On a remote-controlled water monitor, seven thin cables meet one control cable at a small circuit board. Design the housing for that board, without its lid. The datum is the flat surface that the housing lies on.

- Board: 62 × 37 × 1.6, four holes for M3 at ±27 and ±14.5 from its centre. Solder tails stand up to 2.5 below it, except in a square of 9.5 at each corner. The tallest plug reaches 17.6 above it, and its wires need 6 more to bend.
- Lid: flat plate, 4.76 thick, which must close metal to metal. It carries the control cable's socket, which reaches 2.3 below it, beside the tallest plug and over low parts.
- One short end takes an M25 × 1.5 cable gland, 29 across flats. The surface below carries on past that end.
- At the other end a steel strap holds the housing, through two 4.5 holes 24 apart, at height 14.
- Hose spray, sun and vibration; IP65.
- Yearly need: 300.

At 300 a year a casting die doesn't pay, so the box is milled from a 6061 block, tumbled and anodised. It measures 84 × 50 × 33.

The room is 65 × 41, which leaves 1.5 to 2 round the board. The board rests on four corner pads at height 7; between them the floor drops to 4, so the solder tails hang free. Above the tallest plug 6.8 remains for wires, as the socket hangs beside it.

The end walls are thick because they carry threads: 8.5 for the gland and 10.5 for the two M4 strap screws, whose holes stay blind. The long walls are 4.5. The gland sits at height 18, so its corners, about 17 from its centre, turn clear of the surface below.

A groove 2 wide and 1.15 deep runs round the room for an O-ring 1.5 mm thick, and the lid closes on the metal beside it. The four M3 lid screws stand in the corners, outside the seal, so water along a thread can't get in.

The model, in CadQuery:

```python
"""Junction box."""

import cadquery as cq

DOWN = (0, 0, -1)
PORT_M = 25
PITCH = {3: 0.5, 4: 0.7, 25: 1.5}


def tapped(at, along, m, thread, depth=None):
    pitch = PITCH[m]
    r, deep = round(m - pitch + 0.01, 1) / 2, depth or thread + 2 * pitch
    points = [(-1, 0), (-1, m / 2), (thread, m / 2), (thread, r), (deep, r), (deep + 0.6 * r, 0)]
    plane = cq.Plane(origin=at, xDir=along, normal=(0, 1, 0))
    return cq.Workplane(plane).polyline(points).close().revolve(360, (0, 0), (1, 0))


def corners(a, b):
    return [(i * a, j * b) for i, j in ((1, 1), (-1, 1), (-1, -1), (1, -1))]


BOX_L, BOX_W, BOX_H, BOX_FLOOR, BOX_R = 84, 50, 33, 4, 4
ROOM_L, ROOM_W, ROOM_R, ROOM_AT = 65, 41, 4.5, (1, 0)
BOX_PORT_Z = 18
BOX_GROOVE = (2.25, 2, 1.15)  # from the room's wall to its middle, width and depth; the lid closes metal to metal on an O-ring 68 x 1.5
BOARD_HOLES = (27, 14.5)
BOX_LID_AT, BOARD_AT = corners(BOX_L / 2 - 4, BOX_W / 2 - 4), [(x + ROOM_AT[0], y + ROOM_AT[1]) for x, y in corners(*BOARD_HOLES)]
PAD_Z = 7
PAD_HALF = 4
BOX_WELLS = [(ROOM_L, 2 * (BOARD_HOLES[1] - PAD_HALF)), (2 * (BOARD_HOLES[0] - PAD_HALF), ROOM_W)]
BOX_TOP_HOLES = [*[tapped((x, y, BOX_H), DOWN, 3, 8.5) for x, y in BOX_LID_AT], *[tapped((x, y, PAD_Z), DOWN, 3, 4.2, 5) for x, y in BOARD_AT]]
STRAP_BOLTS = [(y, 14) for y in (-12, 12)]
BOX_SIDE_HOLES = [tapped((BOX_L / 2, 0, BOX_PORT_Z), (-1, 0, 0), PORT_M, 11.5, 13), *[tapped((-BOX_L / 2, y, z), (1, 0, 0), 4, 6.5, 8) for y, z in STRAP_BOLTS]]


def slab(length, width, radius, z0, z1, at=(0, 0)):
    return (
        cq.Workplane("XY", origin=(*at, z0))
        .rect(length, width)
        .extrude(z1 - z0)
        .edges("|Z")
        .fillet(radius)
    )


def round_room(offset, z0, z1):
    return slab(ROOM_L + 2 * offset, ROOM_W + 2 * offset, ROOM_R + offset, z0, z1, ROOM_AT)


middle, width, deep = BOX_GROOVE
groove = round_room(middle + width / 2, BOX_H - deep, BOX_H).cut(round_room(middle - width / 2, BOX_H - deep, BOX_H))

box = slab(BOX_L, BOX_W, BOX_R, 0, BOX_H).cut(round_room(0, PAD_Z, BOX_H)).cut(groove)
for well in BOX_WELLS:
    box = box.cut(slab(*well, ROOM_R, BOX_FLOOR, PAD_Z, ROOM_AT))
for hole in BOX_TOP_HOLES + BOX_SIDE_HOLES:
    box = box.cut(hole)

result = box
```
